Liquid drips onto this part, and it throws the liquid off its rim as fine drops. It hangs under a small motor on a spraying drone and turns at up to 16,000 rpm. We want a rim speed of at least 45 m/s at that speed.

Depths are measured down from the shoulder on the motor's shaft.
- The shaft is 5 mm across with a flat 2 mm from its axis. It ends at 9.7 mm and has an M3 thread in its end. The shoulder is 8 mm across.
- A fixed feed chute ends at 2 mm. It comes within 6 mm of the axis and drops the liquid roughly 7.5 to 16 mm out.
- The motor's skirt, 40 mm across, also ends at 2 mm.

Up to 5 litres a minute arrive, with pesticide or fertiliser. 8,000 a year.

At 16,000 rpm a 60 mm disc has a rim speed of π × 0.06 × 267 = 50 m/s. Even a free ring at that speed would see only ρv² = 3.6 MPa, so plastic will do. I choose acetal: it resists most spray liquids, takes up little water and moulds accurately.

The plate is 2 mm thick. Eighteen radial ribs, 1.3 mm wide at the foot, 1.2 mm at the top and 2.5 mm high, drive the liquid out and share it round the rim. They start 12 mm from the axis, so the liquid first lands partly on a plain ring and can spread. Their tops stay 3.5 mm below the chute.

The hub is 10 mm across, which clears the chute, and 10 mm long. The shaft ends 0.3 mm short of its lower face, so an M3 screw and washer clamp the hub against the shoulder. A flat in the bore carries the torque.

Ribs and hub all point the same way, so the mould needs no slides.

The part in CadQuery (millimetres):

```python
"""Spray disc. Radial ribs lead the liquid out to the rim, where it tears into drops.
z points up; the shoulder on the motor's shaft is at z = -168 and the disc's lower face at z = -178."""

import math
import cadquery as cq

PIN_DRAFT = 0.6
ROOT_R = 0.7
SPINNER_SHAFT = 5
SPINNER_FLAT = 2
DISC_D, DISC_Z, DISC_HUB, DISC_RIBS = 60, -178, 10, 18


def slope(degrees):
    return math.tan(math.radians(degrees))


def flatted(workplane, d, flat):
    """Outline of a shaft with one flat."""
    half = math.sqrt((d / 2) ** 2 - flat**2)
    return workplane.moveTo(flat, half).threePointArc((-d / 2, 0), (flat, -half)).close()


def flatted_bore(d, flat, z, depth):
    wider = depth * slope(PIN_DRAFT)
    start = flatted(cq.Workplane("XY", origin=(0, 0, z)), d, flat)
    return flatted(start.workplane(offset=depth), d + 2 * wider, flat + wider).loft(ruled=True)


# disc and hub
part = (
    cq.Workplane("XZ")
    .polyline(
        [
            (0, DISC_Z),
            (DISC_D / 2, DISC_Z),
            (DISC_D / 2 - 2 * slope(5), DISC_Z + 2),
            (5 - slope(2), DISC_Z + 2),
            (5 - (DISC_HUB - 1) * slope(2), DISC_Z + DISC_HUB),
            (0, DISC_Z + DISC_HUB),
        ]
    )
    .close()
    .revolve(360, (0, 0, 0), (0, 1, 0))
)

# ribs, narrowing upwards
rib_x0, rib_x1 = 12, DISC_D / 2 - 1
narrower = 2 * 3.5 * slope(2)
rib = (
    cq.Workplane("XY", origin=((rib_x0 + rib_x1) / 2, 0, DISC_Z + 1))
    .rect(rib_x1 - rib_x0, 1.4)
    .workplane(offset=3.5)
    .rect(rib_x1 - rib_x0 - narrower, 1.4 - narrower)
    .loft(ruled=True)
)
for k in range(DISC_RIBS):
    part = part.union(rib.rotate((0, 0, 0), (0, 0, 1), 360 * k / DISC_RIBS))

# where ribs and hub rise from the disc, without its rim
reach = DISC_D / 2 - 0.5
part = part.edges(
    cq.selectors.BoxSelector(
        (-reach, -reach, DISC_Z + 1.9), (reach, reach, DISC_Z + 2.1), boundingbox=True
    )
).fillet(ROOT_R)

part = part.cut(flatted_bore(SPINNER_SHAFT, SPINNER_FLAT, DISC_Z, DISC_HUB))

result = part
```
